Between a balance's pan and its weighing cell, this carrier holds two hinged frames that give way when someone leans on the pan. In mm from midway between the two dowels on the cell's flat top, 50 mm wide in y, it mates there with M5 threads at (±8, ±17) and 4 mm dowels at (0, ±19). The frames' arms, 24 mm wide, centred on y = ±86 and with their undersides at z = 10, swing on 5 x 32 mm pins at x = ±40, z = 17; upright rods of 8.9 mm at (0, ±86) slide 0.7 mm and have their shoulders drawn down to z = 8 by 16 mm springs of 345 N pressing from below. Up to 159 N may stand on one pan corner, 154 mm out in x and 101 mm in y, and twist must stay small; in an overload one frame loads its pins with about 1,070 N. The housing's ceiling is at z = 28.5. We build 2,000 a year.

Twist is the main load, since full weight may stand on one corner. Two channels for the frame arms, at y = ±86, are joined by a beam 40 mm wide. The beam is open at the top for casting, so crossed diagonal ribs stiffen it between each channel and the cell.

I die cast it in A380, as ribs and channels cost little once the mould exists. The floor is 4 mm, or 3.5 mm where it is milled, and the channel walls taper from about 4 to 3 mm for draft. The channels are 25 mm wide at the floor and leave at least 0.7 mm beside each arm.

Only the working faces are machined. The seat on the cell is milled flat, and the rod guides are reamed to 9 mm, 8.5 mm long, so the rods slide without tilting much. The pin holes are reamed in line to 4.97 mm and grip the 5 mm pins. Even if one pin took all 1,070 N, bearing on 2.5 mm of each wall, it would press with 1,070 / (2 x 2.5 x 5) = 43 MPa.

CAD program (CadQuery, mm):

```python
"""Yoke. Heights count from the bench, so the cell's flat top is at z = 81."""

from math import atan2, degrees, hypot, radians, tan

import cadquery as cq

BASE_W = 248
PIVOT_X = 40
PIVOT_Z = 98
CHANNEL_Y = 86
CHANNEL_W = 25
BRACE_T = 2.8
YOKE_Z, YOKE_T, YOKE_TOP, YOKE_L, YOKE_W, YOKE_WALL = 80.5, 4, 107, 96, 40, 4.2
ROD_SEAT_Z = 89
GUIDE_D = 9
CELL_W = 50
RECEIVER_Z = 81
CELL_SCREW_Y = 17
YOKE_SCREW_X = 8
YOKE_DOWEL_Y = 19
SIDES = (-1, 1)

YOKE_SCREWS = [(i * YOKE_SCREW_X, j * CELL_SCREW_Y) for i in SIDES for j in SIDES]
YOKE_DOWELS = [(0, s * YOKE_DOWEL_Y) for s in SIDES]
RODS = [(0, s * CHANNEL_Y) for s in SIDES]


def pocket(outline, y, z0, z1, draft):
    return cq.Workplane("XY", origin=(0, y, z0)).placeSketch(outline).extrude(z1 - z0, taper=draft)


def block(y, length, width, radius, z0, z1, draft):
    outline = cq.Sketch().rect(length, width).vertices().fillet(radius)
    return pocket(outline, y, z0, z1, draft)


def braced_pocket(y, length, width, z0, z1, draft):
    """A pocket that diagonal ribs divide, so that the open section resists twist."""
    run, angle = hypot(length, width), degrees(atan2(width, length))
    cells = (
        cq.Sketch()
        .rect(length, width)
        .rect(run + 2 * BRACE_T, BRACE_T, angle=angle, mode="s")
        .rect(run + 2 * BRACE_T, BRACE_T, angle=-angle, mode="s")
        .vertices()
        .fillet(2)
    )
    return pocket(cells, y, z0, z1, draft)


def drill(points, d, depth):
    return cq.Workplane("XY", origin=(0, 0, YOKE_Z)).pushPoints(points).circle(d / 2).extrude(depth)


def yoke_casting():
    floor, outer = YOKE_Z + YOKE_T, CHANNEL_W + 2 * YOKE_WALL
    x0, x1, y0, y1 = YOKE_W / 2, YOKE_L / 2, CHANNEL_Y - outer / 2, CHANNEL_Y + outer / 2
    points = [
        (s * x, s * y)
        for s in SIDES
        for x, y in ((x1, -y1), (x1, -y0), (x0, -y0), (x0, y0), (x1, y0), (x1, y1))
    ]
    plan = cq.Sketch().polygon(points + points[:1]).vertices().fillet(1.2)
    yoke = (
        cq.Workplane("XY", origin=(0, 0, YOKE_Z))
        .placeSketch(plan)
        .extrude(YOKE_TOP - YOKE_Z, taper=1.1)
    )
    spread = 2 * (YOKE_TOP - floor) * tan(radians(2.2))
    for _, y in RODS:
        yoke = yoke.cut(block(y, YOKE_L + 10, CHANNEL_W + spread, 2, YOKE_TOP, floor, 2.2))

    # Crossed ribs carry the twist of an off-centre load from each channel to the receiver
    room, rib = YOKE_W - 2 * YOKE_WALL + spread, CELL_W / 2
    yoke = yoke.cut(block(0, room, 2 * rib - BRACE_T, 3, YOKE_TOP, floor, 2.2))
    start, end = rib + BRACE_T / 2, y0
    for s in SIDES:
        yoke = yoke.cut(braced_pocket(s * (start + end) / 2, room, end - start, YOKE_TOP, floor, 2.2))

    height = ROD_SEAT_Z - floor
    posts = (
        cq.Workplane("XY", origin=(0, 0, floor))
        .pushPoints(RODS)
        .circle(15 / 2 + height * tan(radians(3)))
        .extrude(height, taper=3)
    )
    return (
        yoke.union(posts)
        .edges(cq.selectors.BoxSelector((1 - x1, -y1, floor - 0.01), (x1 - 1, y1, floor + 0.01)))
        .fillet(1)
    )


receiver = cq.Workplane("XY", origin=(0, 0, YOKE_Z)).rect(YOKE_L, CELL_W + 4).extrude(RECEIVER_Z - YOKE_Z)
pivots = (
    cq.Workplane("XZ")
    .pushPoints([(s * PIVOT_X, PIVOT_Z) for s in SIDES])
    .circle(4.97 / 2)
    .extrude(BASE_W / 2, both=True)
)

result = (
    yoke_casting()
    .cut(receiver)
    .cut(drill(RODS, GUIDE_D, ROD_SEAT_Z - YOKE_Z))
    .cut(drill(YOKE_SCREWS, 5.5, YOKE_T))
    .cut(drill(YOKE_DOWELS, 4.03, YOKE_T))
    .cut(pivots)
)
```
